Robot links are joined by a ring of radial screws. A cover is wanted that hides the screws, keeps splashes off them and comes away by hand for service.

- It lies in a rebate 88.4 mm across and 8 wide, in a port 90 mm across. The rebate is open toward the next part.
- The floor holds ten sunk screw heads and two open slots.
- In two of three places the next part is a loose plastic ring, 86.4 to 90.5 mm across, with 8.3 mm of total width up to it. The cover must push this ring lightly against a turning housing.
- In the third place the next part is a fixed shoulder, with 8.0 mm of total width.
- Oil, cleaning and handling.
- 9,000 a year.

The cover must stretch on, grip by itself and act as a soft axial spring, so it is a plain rubber band. NBR stands oil. A flat ring needs no mould: it is cut from extruded sleeve.

The free bore is 87.4 mm on an 88.4 mm seat. That is about 1% of stretch, enough to hold it in place and still let fingers peel it off.

The width of 8.6 mm does the second job. Beside the loose ring it is squeezed by 0.3 mm and so keeps that ring against the housing. Against the fixed shoulder it is squeezed by 0.6 mm and closes the joint.

At 1.5 mm thick it bridges the slots and stands about 0.7 mm proud of the port, where it overlaps the edge of the loose ring.

The model, in build123d:

```python
"""Large band."""

import math
from build123d import *

PORT_WALL = 4
BAND_DEPTH = 0.8
BAND_STRETCH = 0.5  # a side
BAND_SQUEEZE = 0.6  # wider than its rebate, so that it holds the slide ring against the housing's skirt
SPIGOT_END_PLAY = 0.1
SPIGOT_PAST_BAND = 0.6
KEY_D = 4
KEY_END_PLAY = 0.3
RUNNING_GAP = 1.5
LEAD_IN = 0.4
BULKHEAD = 5
SLEEVE_WALL = 2.5
FLANGE_WEB = 4
FLANGE_PILOT = 1.5
BEARING_W = 5
BEARING_BOSS_R = 15
SEAL_STOP = 1
GROOVE_INSET = 3
NOSE_SEAL_W = 3
TUBE_BEARING_DEPTH = 8
WIRE_TUBE_SEAT = 5
SHIELD = 5
SHIELD_HUB = 1.5
BEARING_WAVE = 1.5
PIN_OUTSET = 2.3  # from the stator's outside
ENCODER_T = 1
ENCODER_CHIP = 0.9
ENCODER_AIR = 0.3
ENCODER_GAP = ENCODER_CHIP + ENCODER_AIR
ENCODER_SHIM = 0.5
ENCODER_HUB = 4.5
BOARD = 1.6
BOARD_POST = 12
PLATE = 1
BOARD_RISE = SHIELD + BOARD_POST


class JointSize:
    """One of three joint sizes. Its origin is where the joint's axis (z, toward the cap) meets the side port's axis (x)."""

    def __init__(self, **sizes):
        vars(self).update(sizes)
        self.barrel = self.r + 0.5
        self.bore = self.r - PORT_WALL
        self.spigot = self.band + SPIGOT_PAST_BAND
        self.port_depth = self.spigot + SPIGOT_END_PLAY
        self.key_angles = (360 / self.screws, 180)  # uneven, so that a link goes on one way only
        self.key_slot = (self.spigot + KEY_D) / 2 + KEY_END_PLAY
        self.skirt_end = RUNNING_GAP - self.out
        self.place_gear()
        self.floor = self.bulkhead + BULKHEAD
        self.washer_seat = self.bulkhead + SEAL_STOP
        self.bearing_seat = self.washer_seat + BEARING_WAVE
        self.bearing_top = self.bearing_seat + BEARING_W
        self.boss_r, self.boss_top = min(self.gap_r, BEARING_BOSS_R), self.bearing_top - 0.5
        self.stack_top = self.deck - SHIELD_HUB - 1 - self.winding
        self.stack_seat = self.stack_top - self.stack
        self.sleeve = self.stator_r + SLEEVE_WALL
        self.pin_r = self.stator_r + PIN_OUTSET
        self.shield_r = self.post_r + 3.5
        self.board_z = self.deck + BOARD_RISE
        self.board_top = self.board_z + BOARD
        self.nose_track_end = self.nose_seal + NOSE_SEAL_W + 0.5
        self.tube_foot = self.nose_seal - WIRE_TUBE_SEAT
        self.tube_top = self.board_top + ENCODER_GAP + ENCODER_HUB
        self.shaft_top = self.board_z - ENCODER_GAP - ENCODER_T - ENCODER_SHIM
        self.tube_bearing = self.shaft_top - TUBE_BEARING_DEPTH
        self.plate_z = self.board_top + self.plate_post
        self.cap_seat = self.plate_z + PLATE + self.cap_post
        self.rim_high = self.rim + self.barrel * math.tan(math.radians(self.slope))
        self.rim_low = 2 * self.rim - self.rim_high
        self.rim_plane = Plane(Pos(0, 0, self.rim) * Rot(0, -self.slope, 0))
        self.port_face = Pos(self.port, 0, 0) * Rot(0, 90, 0)


class HatJoint(JointSize):
    """Its gear is a unit with its own bearing: the hat's 200 teeth are held, the spline's 202 turn."""

    ratio = 101

    def place_gear(self):
        self.spline_face = self.flange_face = FLANGE_WEB - FLANGE_PILOT - self.out
        self.ring_face = self.spline_face + self.spline + 0.5
        self.cam_stop = self.spline_face + self.spline + 3
        self.gear_seat = self.bulkhead = self.ring_face + self.ring + self.brim
        self.land_r = self.spline_r + 0.5
        self.nose_seal = self.spline_face - NOSE_SEAL_W - 0.5
        self.wire_exit = self.nose_seal - WIRE_TUBE_SEAT
        self.brim_ring_r, self.flange_ring_r = self.gear_circle - GROOVE_INSET, self.flange_circle - GROOVE_INSET
        self.gear_bore = [(self.gear_r + LEAD_IN, self.skirt_end), (self.gear_r, self.skirt_end + LEAD_IN), (self.gear_r, self.gear_seat)]


LARGE = HatJoint(
    name="Large", r=45, out=59.85, port=60, band=8, blend=4, rim=37.5, slope=15, top=62, lean=4, dome=300, edge=6, cap_draft=3,
    wall=3, screws=10, gear="high-torque hat unit 17", gear_r=40, gear_circle=37, gear_screws=12, gear_screw=25, teeth_r=21.6,
    spline=6.5, spline_r=30, flange_circle=27, flange_screws=12, ring=17, brim=3, roller=3,
    stator_r=30, gap_r=21.5, rotor_bore=33, stack=20, winding=4.5, deck=13,
    post_r=36.5, board_r=40.5, plate_post=11, cap_post=8, wave_washers=3, wave_strip=0.3,
    gauge=22, grip_d=4, plate_hole=8, bush_nose=12.5,
)
j = LARGE
bore = 2 * (j.r - BAND_DEPTH - BAND_STRETCH)
outside = 2 * j.r + 0.4
height = j.band + BAND_SQUEEZE

with BuildPart() as part:
    with BuildSketch():
        Circle(outside / 2)
        Circle(bore / 2, mode=Mode.SUBTRACT)
    extrude(amount=height)

result = part.part
```
